The glove is held on the hand by a wrap from wrist to thumb web; this is its palm side. Datum: the hand's mid-plane, y from the wrist toward the fingers, x toward the little finger, z out of the palm, sizes in mm.

- The wrap's back half has its edges at x = −33 and 27 at y = −2, and at x = −39 and 43 at y = 66.
- The palm stands 12.5 above the mid-plane at the wrist and 16 at y = 66.
- A stiff hand must be laid in from the little finger's side.
- A closing flap comes over from that side. Its hook patch, 30 × 40, lands centred on x = −6, y = 28, and must hold at many positions.
- Worn on skin for long sessions.
- Yearly need: 30,000.

The palm half must follow a hand that widens from wrist to knuckles, and still fold open like a door. I use 2 mm neoprene fabric with a pile face. It stretches over different hands, and the flap's hooks hold anywhere on it. Plain neoprene is not fit for long sessions on skin: it holds sweat, and the thioureas it is commonly cured with can cause a rash. So I order it in a thiourea-free grade with a knitted lining on the skin side, which keeps the rubber off the skin and takes up sweat. Pile, neoprene and lining are 2 mm thick in all, and the model has them as one layer.

A flat cut would pleat at the edges, so the cloth is heat-set over a pad and trimmed. It is 60 mm wide at the cuff and 82 mm at the front, to match the back half's edges over a length of 68 mm.

Its outside rises 14.1 mm at the cuff and 17.7 mm at the front. Less the cloth, that is 12.1 and 15.7, some 0.4 lower than the palm. So the half is worn turned out by 1.2° about the thumb's seam, at x = −36: this lifts its middle by 0.7 at the cuff and 0.8 at the front, and it lies about 0.3 clear of the palm or a little more. The section is a squarish arch, so its middle is nearly flat where the hook patch lands and only the sides curve.

Only the thumb's edge is sewn to the back half; the other stays free under the flap.

The part in CadQuery (millimetres):

```python
"""Wrap palm, on the hand's mid-plane, before it is turned out by 1.2 degrees about the thumb's seam."""

import math
import cadquery as cq

WRAP_END, HAND_DEPTH = 66, 21
NEOPRENE = 2  # in all: pile face, thiourea-free neoprene, and knitted lining on the skin side
WRAP_ROWS = [(-2, -33, 27, 14.9, 19), (15, -36, 31, 15.8, 19), (30, -37, 35.5, 16.6, 20), (46, -38, 39.5, 17.4, 21), (WRAP_END, -39, 43, 18.5, HAND_DEPTH)]  # y, x0, x1, palm, back
PALM_FULL = 3.5
CUFF_SINK = 0.8


def arch(y, x0, x1, base, high, full):
    """Half of a super-ellipse across Y. full: 2 an ellipse, 4 nearly square."""
    turns = [k * math.pi / 400 for k in range(401)]
    rise = [abs(math.sin(t)) ** (2 / full) if 0 < k < 400 else 0 for k, t in enumerate(turns)]
    fine = [cq.Vector((x0 + x1) / 2 + (x1 - x0) / 2 * math.copysign(abs(math.cos(t)) ** (2 / full), math.cos(t)), y, base + high * r) for t, r in zip(turns, rise)]
    run = [0]
    for a, b in zip(fine, fine[1:]):
        run.append(run[-1] + (b - a).Length)
    points = [fine[0]]
    for k in range(1, 12):
        s = run[-1] * k / 12
        i = sum(r <= s for r in run) - 1
        points.append(fine[i] + (fine[i + 1] - fine[i]) * ((s - run[i]) / (run[i + 1] - run[i])))
    points.append(fine[-1])
    ways = [cq.Vector(0, 0, way * math.copysign(run[-1] / 12, high)) for way in (1, -1)]
    return cq.Edge.makeSpline(points, tangents=ways, parameters=list(range(13)), scale=False)


def even(rows, count=20):
    """Rows at even steps, on curves that pass through the given ones and never overshoot them."""
    steps = [math.hypot(b[0] - a[0], max(abs(v - u) for u, v in zip(a[1:], b[1:]))) for a, b in zip(rows, rows[1:])]
    rates = [[(v - u) / h for u, v in zip(a, b)] for a, b, h in zip(rows, rows[1:], steps)]
    slopes = [rates[0], *([2 * p * q / (p + q) if p * q > 0 else 0 for p, q in zip(a, b)] for a, b in zip(rates, rates[1:])), rates[-1]]
    out = []
    for i in range(count):
        s, k = i * sum(steps) / (count - 1), 0
        while k < len(steps) - 1 and s > steps[k]:
            s, k = s - steps[k], k + 1
        t, h = s / steps[k], steps[k]
        out.append([(1 + 2 * t) * (1 - t) ** 2 * a + t * (1 - t) ** 2 * h * p + t * t * (3 - 2 * t) * b + t * t * (t - 1) * h * q for a, b, p, q in zip(rows[k], rows[k + 1], slopes[k], slopes[k + 1])])
    return out


def last(rows, full, cloth=0.0):
    """A solid arch along Y through rows (y, x0, x1, height). With cloth: the pad under a cloth of that thickness, which runs on past its edges."""
    sunk = 0.3 * bool(cloth)
    if cloth:
        near = [(rows[max(k - 1, 0)], rows[min(k + 1, len(rows) - 1)]) for k in range(len(rows))]
        inset = [[cloth * math.hypot(1, (b[i] - a[i]) / (b[0] - a[0])) for i in (1, 2, 3)] for a, b in near]
        rows = [(y, x0 + i0, x1 - i1, high - i2 + sunk) for (y, x0, x1, high), (i0, i1, i2) in zip(rows, inset)]
        rows[0] = (rows[0][0] - 1, *rows[0][1:])
        rows[-1] = (rows[-1][0] + 1, *rows[-1][1:])
    wires = []
    for y, x0, x1, high in even(rows):
        corners = [(x0, y, -sunk), *([(x0, y, -2 * cloth), (x1, y, -2 * cloth)] if cloth else []), (x1, y, -sunk)]
        lines = [cq.Edge.makeLine(cq.Vector(*a), cq.Vector(*b)) for a, b in zip(corners, corners[1:])]
        wires.append(cq.Wire.assembleEdges([arch(y, x0, x1, -sunk, high, full), *lines]))
    return cq.Workplane(obj=cq.Solid.makeLoft(wires))


PALM_ROWS = [(y, x0, x1, palm - CUFF_SINK) for y, x0, x1, palm, _ in WRAP_ROWS]

result = last(PALM_ROWS, PALM_FULL).cut(last(PALM_ROWS, PALM_FULL, NEOPRENE))
```
